Three spur gears on the side of a robot's wrist run in oil and need a lid. They stand on a flat plate, round with 104 mm radius about the first gear's axis and drawn out to a blunt nose 165 mm ahead. The gears' tips reach 46 mm from the row's centreline, and pins and shaft ends stand up to 19 mm off the plate. The plate has M6 threads at (−76, ±44), (30, ±83) and (148, ±32) mm from that axis. The lid carries no load but meets swarf, coolant and the odd knock against a machine door, so nothing should stick out or catch. Oil must go in and come out with the wrist either way up. 30 a year.

A hollow, rounded lid is a natural casting, and 30 a year suits a sand pattern. A356 pours well at these walls and is light at the end of a long arm.

The lid follows the plate's outline and is 32 mm high. Inside it is 24 mm deep, which leaves 5 mm over the tallest pin and an 8 mm floor. The side walls are about 9 mm and lean inward, so the pattern draws. Outside, the rim curves in by 18 mm at the top and slides off a door frame instead of catching.

The six M6 screws stand in bosses inside the wall, with their heads sunk below the surface. Two M10 × 1 oil plugs sit 68 mm above and below the first gear's axis; whichever is on top is the filler, the other the drain. Apart from the holes, only the joint face is machined, for sealant. The outer face has an oblong recess, 2 mm deep, which leaves 6 mm of floor there.

CAD program (CadQuery, mm):

```python
"""Gear cover. The first gear's axis is the Y axis, and the nose points to +X; the joint face lies at y = -98, and the lid rises from it toward -Y."""

import math
import cadquery as cq

CLEARANCE = {6: 6.6}
CAP_HEAD = {6: 10}  # ISO 4762
TAPER_THREAD = (10, 1)  # DIN 906
STOCK = 4
A5_L = 80
A5_Y = 50
SWING_Y = (-86, A5_Y + A5_L - 3)
CHEEK_R = 104
CHEEK_NOSE = (135, 56, 30)
GEAR_PLATE_T = 12
COVER_T = 32


def polar(r, angle):
    return r * math.cos(math.radians(angle)), r * math.sin(math.radians(angle))


def cheek_outline(y, inset=0):
    """Round about the first gear's axis, and tapering to a blunt nose beyond the last gear."""
    x, z, r = CHEEK_NOSE
    lean = math.degrees(math.atan2(z, x) + math.acos((CHEEK_R - r) / math.hypot(x, z)))
    big, r = CHEEK_R - inset, r - inset

    def nose(side, angle):
        dx, dz = polar(r, side * angle)
        return x + dx, side * z + dz

    return (
        cq.Workplane("XZ", origin=(0, y, 0))
        .moveTo(*polar(big, lean))
        .threePointArc((-big, 0), polar(big, -lean))
        .lineTo(*nose(-1, lean))
        .threePointArc(nose(-1, lean / 2), nose(-1, 0))
        .lineTo(*nose(1, 0))
        .threePointArc(nose(1, lean / 2), nose(1, lean))
        .close()
        .val()
    )


def cheek_body(y, way, height):
    """The lid's outer shape from its joint face outward, with stock on that face and a crowned rim."""
    rim = [(-3, 0), (height - 14, 1), (height - 7, 4), (height - 2, 10), (height, 18)]
    return cq.Workplane(obj=cq.Solid.makeLoft([cheek_outline(y + way * h, inset) for h, inset in rim], True))


COVER_Y = SWING_Y[0] - GEAR_PLATE_T
COVER_OIL_TAPS = [(0, z) for z in (-68, 68)]
COVER_RECESS = (170, 56, 20, 25, 0)
COVER_TAPS = [(x, s * z) for x, z in ((-76, 44), (30, 83), (148, 32)) for s in (-1, 1)]
COVER_GRIP = 17


def cover_skin():
    length, width, corner, x, z = COVER_RECESS
    recess = (
        cq.Workplane("ZX", origin=(x, COVER_Y - COVER_T, z))
        .placeSketch(cq.Sketch().rect(width, length).vertices().fillet(corner))
        .extrude(2, taper=30)
    )
    return cheek_body(COVER_Y, -1, COVER_T).cut(recess)


def cover_room():
    sections = [(-3, 9), (COVER_T - 14, 11), (COVER_T - 8, 19)]
    room = cq.Solid.makeLoft([cheek_outline(COVER_Y - h, inset) for h, inset in sections], True)
    post = cq.Solid.makeCone(10, 11, COVER_T + 5)
    posts = (
        cq.Workplane("XZ", origin=(0, COVER_Y + 5, 0))
        .pushPoints(COVER_TAPS)
        .eachpoint(lambda loc: post.moved(loc), True)
    )
    return cq.Workplane(obj=room).cut(posts)


stock = cq.Workplane("XY", origin=(30, COVER_Y, 0)).box(300, STOCK, 236, centered=(True, False, True))

result = (
    cover_skin()
    .cut(cover_room())
    .cut(stock)
    .copyWorkplane(cq.Workplane("XZ", origin=(0, COVER_Y - COVER_T, 0)))
    .pushPoints(COVER_TAPS)
    .cboreHole(CLEARANCE[6], CAP_HEAD[6] + 2, COVER_T - COVER_GRIP)
    .copyWorkplane(cq.Workplane("XZ", origin=(0, COVER_Y - COVER_T, 0)))
    .pushPoints(COVER_OIL_TAPS)
    .hole(TAPER_THREAD[0])
)
```
